A reel's gearmotor is held by four M8 screws on a 56 × 76 mm pattern, through 9 mm wide slots in a 10 mm plate, so that it can slide 13 mm, nearly along the 56 mm side, to tension its chain. The plate's back is closed in by a guard, and no spanner reaches it; this part takes the two screws that stand 56 mm apart. Behind the plate there are almost 17 mm before the chain, and a 45 mm sprocket hub turns on the motor's axis, midway between the two screw pairs. The guard's floor reaches to 6 mm from the plate, past the lower end of both pairs, and lies 37.4 mm from that axis when the motor is slid fully out. The grip must resist 1.1 kN of chain pull and 34 N m. Outdoor use, 80 pieces a year.

Loose nuts would spin behind the plate, out of reach. One bar with two threads cannot turn, because each screw holds it for the other. It also slides along with the motor, so the chain can be tensioned from the open side.

Steel gives a sound M8 thread in 8 mm, one screw diameter, and that thickness leaves almost 9 mm to the chain. The 16 mm width bridges the slots and stays 7.5 mm clear of the sprocket's hub. At 72 mm long, the bar has 8 mm beyond each hole's centre, and with the motor slid fully out it still clears the guard's floor by 1.4 mm.

I saw it from 16 × 8 mm flat bar in S235, drill and tap two through holes, and have it zinc-plated against rain.

The model, in build123d:

```python
"""Motor nut bar. The motor's screws go into it from the open side, so the chain is tensioned with the guard on."""

import math
from collections import namedtuple
from build123d import *

X, Y, Z = Vector(1, 0, 0), Vector(0, 1, 0), Vector(0, 0, 1)
UP = (Align.CENTER, Align.CENTER, Align.MIN)
G34, G38 = 26.441, 16.662  # ISO 228 G3/4 and G3/8
PITCH = {6: 1, 8: 1.25, 10: 1.5, 12: 1.75, 14: 1.5, 16: 2, 20: 2.5, 25: 1.5, 44: 1.5, 58: 1.5, 60: 2, G34: 1.814, G38: 1.337}
TAP_DRILL = {6: 5, 8: 6.8, 10: 8.5, 12: 10.2, 16: 14, 20: 17.5, G34: 24.65}
MOTOR_BOLTS = (56, 76)
NUT_BAR = (16, 8, 72)
Drilled = namedtuple("Drilled", "at along d depth tap blind ream sink", defaults=(0, False, False, 0))
Cut = namedtuple("Cut", "section length start end holes", defaults=((0, 0), (0, 0), ()))


def at(origin, along=Z, across=None):
    """A place whose z lies along one way and whose x lies across it."""
    along = Vector(along).normalized()
    across = Vector(across) if across is not None else (Y if abs(along.X) > 0.9 else X)
    return Location(Plane(Vector(origin), x_dir=across - along * across.dot(along), z_dir=along))


def tapped(start, along, size, depth, blind=False):
    return Drilled(Vector(start), Vector(along), TAP_DRILL[size], depth, size, blind)


def drill(holes):
    """Cuts holes into the part that is being built. A blind thread is drilled three pitches deeper."""
    for h in holes:
        with Locations(at(h.at, h.along)):
            Cylinder((h.tap or h.d) / 2, h.depth, align=UP, mode=Mode.SUBTRACT)
            if h.sink:
                Cone(h.sink / 2, 0, h.sink / 2, align=UP, mode=Mode.SUBTRACT)
            if h.blind:
                full = h.depth + 3 * PITCH.get(h.tap, 0)
                Cylinder(h.d / 2, full, align=UP, mode=Mode.SUBTRACT)
                with Locations((0, 0, full)):
                    Cone(h.d / 2, 0, 0.3 * h.d, align=UP, mode=Mode.SUBTRACT)


def bar(w, h):
    return {"type": "rect", "w": w, "h": h}


SIDES = (-1, 1)
MOTOR_NUT_BAR = Cut(bar(*NUT_BAR[:2]), NUT_BAR[2], holes=[tapped((0, NUT_BAR[1] / 2, (NUT_BAR[2] + s * MOTOR_BOLTS[0]) / 2), -Y, 8, NUT_BAR[1]) for s in SIDES])
cut = MOTOR_NUT_BAR

s, spare = cut.section, 200
with BuildPart() as piece:
    with BuildSketch(Plane.XY.offset(-spare)):
        if s["type"] == "round":
            Circle(s["d"] / 2)
        elif s["type"] == "tube":
            Circle(s["d"] / 2)
            Circle(s["d"] / 2 - s["wall"], mode=Mode.SUBTRACT)
        elif s["type"] == "box":
            RectangleRounded(s["w"], s["h"], s["r"])
            Rectangle(s["w"] - 2 * s["wall"], s["h"] - 2 * s["wall"], mode=Mode.SUBTRACT)
        else:
            Rectangle(s["w"], s["h"])
    extrude(amount=cut.length + 2 * spare)
    for z, angles, keep in ((0, cut.start, Keep.TOP), (cut.length, cut.end, Keep.BOTTOM)):
        split(bisect_by=Plane((0, 0, z), z_dir=(*(-math.tan(math.radians(a)) for a in angles), 1)), keep=keep)
    drill(cut.holes)

result = piece.part
```
